- Wedges four battery leads, two of 5.5 mm and two of 3.2, in an open-sided outlet, and locks that outlet in its plate. A 100 N tug outward must tighten it, not free it.
- Datum, mm: y 0 on the plate's outer face, inward positive; x, z from the axis of the outlet's round channel.
- Plate: 1.21 thick; hole x -9.5 to 7.7, z ±7.7, with 0.8 corner radii at its left.
- Outlet: its shank leaves the hole free left of x -7.4. Its channel is open to the left, and ribs at y 4.2 and -1.8 narrow it to a radius of 5.4, with straight sides to the left. In front of the plate, its flange covers the hole above and below the channel.
- Fitted from behind, with pliers; room there back to y 20. Jaw and shank then go through a window in the case, and the plate slides 3 mm to the right on the case's face, so the jaw must stay right of x -11.5.
- It must stay in place without tools or glue. Near live wires: flame-retardant. 30,000 a year.

A tug pulls the leads outward, so the jaw is driven in the same way, from behind. Shoulders 1.5 mm high then seat on the back of the plate, and a pull only presses them harder.

Its crest at x -2 spans both ribs. Between crest and ribs are 67.4 mm², and the leads take 63.6, so they are gripped however they lie. A ramp on the nose, 2.5 mm deep, lets the crest ride up over them. The back of the jaw fills 2 of the free 2.1 mm of the hole, so the outlet can't shift and unhook.

A finger, 4 mm wide and 1.1 thick, snaps out in front of the plate with a 0.8 mm barb. Over 8.1 mm of length, that bends it to a strain of about 2%, which PA6 V0 takes.

It is moulded in two halves, parted at the shoulders, with 0.6° of draft. The grip on real leads needs a pull test.

The part in CadQuery (millimetres):

```python
"""Elbow jaw. y = 0 is the plate's outer face; x and z are from the axis of the outlet's channel. It is driven in from behind the plate, so that a pull on the leads seats it."""

import math

import cadquery as cq

T = 1.21  # the plate's thickness
BUSH_X = (-9.5, 7.7)
BUSH_W = 15.4
BUSH_R = (0.8, 6)
BUSH_PLAY = 0.1
GRIP_R = 5.4
GRIP_Y = (4.2, -1.8)
GRIP_W = 1.2
JAW_BACK, JAW_CREST, JAW_NOSE, JAW_TAIL, JAW_SHOULDER = 2, -2, -6, 10, 1.5  # the leads fill the room between crest and ribs, however they lie
JAW_RAMP, JAW_WALL = 2.5, 3.3
KEEPER, KEEPER_GAP, KEEPER_BARB = (1.1, 4), 1.3, 0.8
DRAFT = 0.6
FRONT, AFT = (0, -1, 0), (0, 1, 0)


def across(y, toward):
    """Sketched in x and z, extruded toward the front or aft."""
    return cq.Workplane(cq.Plane(origin=(0, y, 0), xDir=(1, 0, 0), normal=toward))


back, root, pocket = BUSH_X[0], JAW_TAIL - JAW_BACK, KEEPER[1] + 2 * KEEPER_GAP
rib_w = BUSH_W - 2 * BUSH_R[0]
crest_w = 2 * (GRIP_R - BUSH_PLAY)

nose = (
    across(T, FRONT)
    .center(back + JAW_BACK / 2, 0)
    .rect(JAW_BACK, rib_w)
    .extrude(T - JAW_NOSE, taper=DRAFT)
)
for end, toward in ((JAW_NOSE, FRONT), (JAW_TAIL, AFT)):
    body = (
        across(T, toward)
        .center((back + JAW_CREST) / 2, 0)
        .rect(JAW_CREST - back, crest_w)
        .extrude(abs(end - T), taper=DRAFT)
    )
    nose = nose.union(body)

# The shoulders stand on either side of the keeper's pocket
shoulder_x = back + (JAW_BACK - JAW_SHOULDER) / 2
shoulder_z = (rib_w + pocket) / 4
shoulders = (
    across(T, AFT)
    .pushPoints([(shoulder_x, -shoulder_z), (shoulder_x, shoulder_z)])
    .rect(JAW_BACK + JAW_SHOULDER, (rib_w - pocket) / 2)
    .extrude(JAW_TAIL - T, taper=DRAFT)
)
jaw = nose.union(shoulders)

# Its nose passes between the cheeks of the outlet's flange
cheek_z = GRIP_R - 2 * BUSH_PLAY
cheek = (
    cq.Workplane("YZ")
    .polyline([
        (BUSH_PLAY, cheek_z),
        (BUSH_PLAY, BUSH_W / 2),
        (JAW_NOSE, BUSH_W / 2),
        (JAW_NOSE, cheek_z - (BUSH_PLAY - JAW_NOSE) * math.tan(math.radians(DRAFT))),
    ])
    .close()
    .extrude(BUSH_W, both=True)
)
jaw = jaw.cut(cheek).cut(cheek.mirror("XY"))

# A ramp leads the leads up to the crest, which spans both ribs
ramp = (
    cq.Workplane("XY")
    .polyline([(JAW_CREST, GRIP_Y[1] - GRIP_W / 2), (JAW_CREST, JAW_NOSE), (JAW_CREST - JAW_RAMP, JAW_NOSE)])
    .close()
    .extrude(BUSH_W, both=True)
)
jaw = jaw.cut(ramp)

# A finger in its back snaps out in front of the plate
room = (
    across(JAW_NOSE, AFT)
    .center(back, 0)
    .rect(2 * (JAW_CREST - JAW_WALL - back), pocket)
    .extrude(root - JAW_NOSE, taper=DRAFT)
)
outside, inside = back + BUSH_PLAY, back + BUSH_PLAY + KEEPER[0]
finger = (
    cq.Workplane("XY")
    .polyline([
        (outside, root),
        (back, -BUSH_PLAY),
        (back - KEEPER_BARB, -BUSH_PLAY),
        (back + 0.3, -2.5),
        (inside - 0.1, -2.5),
        (inside, root),
    ])
    .close()
    .extrude(KEEPER[1] / 2, both=True)
)
jaw = jaw.cut(room).union(finger)

result = jaw
```
